A battery motor drives a clock's ornamental gears, and we need the pinion for its shaft: 20,000 a year. Datum is the motor's face. The steel shaft is 2 mm (1.99 to 2.00), plain, and ends at 5 mm. A nose on the motor, 6.2 mm across, stands 1.5 mm high.

The pinion drives a nylon wheel with 55 teeth, module 0.6, 20 degrees, at 19.8 mm centres. The wheel lies between 2 and 4 mm from the datum, with 0.2 mm of play either way. Its teeth are shifted inward by 0.35 of a module and thinned by 0.22 mm, which gives all the backlash. Its tip radius is 16.9 mm, and it can grow by 0.7% in damp rooms. The reduction is 5:1.

The pinion turns at 500 rpm, day and night, without grease. Stall torque is 0.32 N mm, and it must never slip on the shaft.

A 5:1 reduction from 55 teeth gives 11. So few teeth would be undercut at the standard profile, so I shift the pinion outward by 0.35 of a module. Acetal runs well dry against nylon and moulds cleanly at this size.

Swelling settles the depth of the roots. The nylon wheel can grow 16.9 x 0.007 = 0.12 mm in radius. With the usual 1.25 modules of dedendum only 0.15 mm of tip clearance exists, and 0.03 would be left. I cut the roots to 1.45 modules, which gives 0.27 mm dry and 0.15 swollen.

The pinion is 2.8 mm long. Flush with the shaft's end, it starts 0.7 mm above the motor's nose and covers nearly the whole face of the wheel.

It is held by a press fit alone, with a 1.95 mm bore on the 2 mm shaft. The bore needs its own limits, 1.91 to 1.975, because an ordinary moulding tolerance would let some pinions slip.

CAD program (CadQuery, mm):

```python
"""Motor pinion. The end nearer the motor is on z = 0, 2.2 mm from the motor's face; +z points away from the motor."""

from math import acos, cos, degrees, pi, radians, sin, tan
import cadquery as cq


def polar(r, angle, about=(0, 0)):
    return about[0] + r * cos(radians(angle)), about[1] + r * sin(radians(angle))


MOTOR_SHAFT_D = 2
FINE = 0.6
SHIFT = 0.35
PINION_Z = 11
NYLON_DEDENDUM = 1.45
MOTOR_PINION_L = 2.8
PRESS_FIT = 0.05


def involute(module, count, thinning=0, shift=0, dedendum=1.25):
    """Gear outline, 20 degrees, with a tooth on +x."""
    pitch, pressure = module * count / 2, radians(20)
    base, root, tip = pitch * cos(pressure), pitch - (dedendum - shift) * module, pitch + (1 + shift) * module
    roll = lambda r: tan(acos(min(base / r, 1))) - acos(min(base / r, 1))
    thick = module * (pi / 2 + 2 * shift * tan(pressure)) - thinning
    flank = [(r, degrees(thick / 2 / pitch + roll(pitch) - roll(r))) for r in (root, pitch + shift * module, tip)]
    outline = cq.Workplane("XY").moveTo(*polar(root, -flank[0][1]))
    for k in range(count):
        rise, fall, then = (
            [polar(r, 360 * n / count + side * a) for r, a in flank]
            for n, side in ((k, -1), (k, 1), (k + 1, -1))
        )
        outline = (
            outline.threePointArc(rise[1], rise[2])
            .threePointArc(polar(tip, 360 * k / count), fall[2])
            .threePointArc(fall[1], fall[0])
            .threePointArc(polar(root, 360 * (k + 0.5) / count), then[0])
        )
    return outline.close()


pinion = (
    involute(FINE, PINION_Z, shift=SHIFT, dedendum=NYLON_DEDENDUM)
    .extrude(MOTOR_PINION_L)
    .faces(">Z")
    .workplane(origin=(0, 0, MOTOR_PINION_L))
    .hole(MOTOR_SHAFT_D - PRESS_FIT)
)

result = pinion
```
